- Hangs a 40 g camera under an aircraft's belly. The camera slides in from the rear and stays without tools.
- Datum: the belly's flat underside at the aircraft's centre; y rearward, z up.
- Belly: 1.5 mm thick, with 2.3 mm holes at (±17, -27) and (±17, -8), reached from inside. Flat within x ±20, y -40 to 45.
- The camera's rail, when home, runs from y -18 to 9. Its neck is 20.8 mm wide. Above it, from z -3.0 to -0.3, lips make it 26.8 mm wide.
- The camera's body begins at z -6.3.
- A hard landing puts about 12 N on the camera (40 g at 30 times gravity), in any direction.
- Dry, outdoors. Quantity: 60,000 a year.

I mould it in ABS as a block 40 x 28 x 6 mm, open at the rear. The belly itself forms the slot's roof, so the mould needs no slide: it parts on the face against the belly.

Ledges at z -3.05 carry the lips, with about 2.9 mm of overlap a side, and the neck has 0.15 mm a side. Ramps at the mouth lead the rail in. The front wall of the slot stops it.

Two arms run back beside the rail and hook 0.8 mm behind its end. Each is 1.5 mm thick and about 12 mm long, so springing open strains it by 1.5 · 1.5 · 0.8/12.3² = 1.2%, which ABS stands for occasional removal.

The screws come from inside the belly into four blind holes, so none shows. Pockets core out the front and the sides to keep the walls thin.

CAD program (CadQuery, mm):

```python
"""Camera bracket."""

import math
import cadquery as cq

SEAM = 134
WALL = 1.5
DRAFT = 0.6
BOSS_DRAFT = 1
PLAY = 0.15
LEAD_IN = 0.5
SCREW = dict(d=2, length=6, pilot=1.7, clear=2.3, well=4.3, boss=4.2)
BELLY_BOTTOM = (-43, 24.5, -45, 49)
CAMERA_AT = (0, -16, 56)
RAIL_WEB, RAIL_LIP, RAIL_SPAN, RAIL_Z = 10.4, 13.4, (-2, 25), 32
BRACKET_Y, BRACKET_W, BRACKET_H, BRACKET_ARM_H, BRACKET_BARB = (-31, -3), 40, 6, 2.8, 0.8
BRACKET_SCREWS = [(x, y) for x in (-17, 17) for y in (-27, -8)]


def tan(degrees):
    return math.tan(math.radians(degrees))


def make_slab(length, width, depth, draft, radius=0):
    """A block from z = 0 down: length x width with a corner radius at the top, narrowing by its draft."""
    outline = cq.Sketch().rect(length, width)
    if radius:
        outline = outline.vertices().fillet(radius).reset()
    down = cq.Plane(origin=(0, 0, 0), xDir=(1, 0, 0), normal=(0, 0, -1))
    return cq.Workplane(down).placeSketch(outline).extrude(depth, taper=draft)


def make_pocket(length, width, floor, radius=0):
    """A pocket open at z = 0: length x width with a corner radius at its floor, growing by its draft upward."""
    grow = -floor * tan(DRAFT)
    return make_slab(length + 2 * grow, width + 2 * grow, -floor, DRAFT, radius + grow if radius else 0)


def make_pilot(screw, depth):
    """The cored hole in which a screw forms its thread."""
    r = screw["pilot"] / 2
    return cq.Solid.makeCone(r, r - depth * tan(BOSS_DRAFT), depth, cq.Vector(0, 0, 0), cq.Vector(0, 0, -1))


def span(limits):
    """Middle and length of a pair of limits."""
    return (limits[0] + limits[1]) / 2, limits[1] - limits[0]


def make_camera_bracket():
    """Screwed under the belly. The camera's rails slide in from the rear, and two arms snap behind them."""
    (middle, length), ledge = span(BRACKET_Y), CAMERA_AT[2] + RAIL_Z - SEAM - BELLY_BOTTOM[0] - 0.05
    front, back = [CAMERA_AT[1] + y for y in RAIL_SPAN]
    side = RAIL_LIP + PLAY
    mouth, web = BRACKET_Y[1], RAIL_WEB + PLAY

    bracket = make_slab(BRACKET_W, length, BRACKET_H, 3, 3).translate((0, middle, 0))
    bracket = bracket.cut(make_pocket(2 * side, 40 + 2 * PLAY, ledge).translate((0, front + 20, 0)))
    bracket = bracket.cut(make_pocket(2 * web, 40 + 2 * PLAY, -BRACKET_H).translate((0, front + 20, 0)))

    # ramps lead the rails onto the ledges, and the neck between them
    ramp = (
        cq.Workplane("YZ")
        .polyline([(mouth - LEAD_IN, ledge), (mouth, ledge - LEAD_IN), (mouth, ledge)])
        .close()
        .extrude(side - 0.1, both=True)
    )
    neck = (
        cq.Workplane("XY")
        .polyline([
            (web - LEAD_IN, mouth - 2 * LEAD_IN),
            (web + LEAD_IN, mouth),
            (-web - LEAD_IN, mouth),
            (LEAD_IN - web, mouth - 2 * LEAD_IN),
        ])
        .close()
        .extrude(-BRACKET_H)
    )
    bracket = bracket.cut(ramp).cut(neck)

    # cores out the front
    core = make_pocket(2 * side, front - BRACKET_Y[0] - 2 * WALL - 0.6, -BRACKET_H + WALL, 1)
    bracket = bracket.cut(core.translate((0, (BRACKET_Y[0] + front) / 2 - 0.1, 0)))
    for x, y in BRACKET_SCREWS[::2]:
        bracket = bracket.cut(make_pocket(3, 12, -BRACKET_H + WALL, 1).translate((x, middle + 0.5, 0)))

    root, catch = BRACKET_Y[1] - 1, back + 2 * PLAY
    arm = (
        cq.Workplane("XY")
        .polyline([
            (side + 0.1, root),
            (side + 0.1 + WALL, root),
            (side + 0.1 + WALL, catch + 3),
            (side + 0.4, catch + 3),
            (RAIL_LIP - BRACKET_BARB, catch),
            (side + 0.1, catch),
        ])
        .close()
        .extrude(-BRACKET_ARM_H)
    )
    bracket = bracket.union(arm).union(arm.mirror("YZ"))

    pilot = make_pilot(SCREW, BRACKET_H - 0.9)
    pilots = cq.Workplane("XY").pushPoints(BRACKET_SCREWS).eachpoint(lambda loc: pilot.moved(loc))
    return bracket.cut(pilots)


result = make_camera_bracket()
```
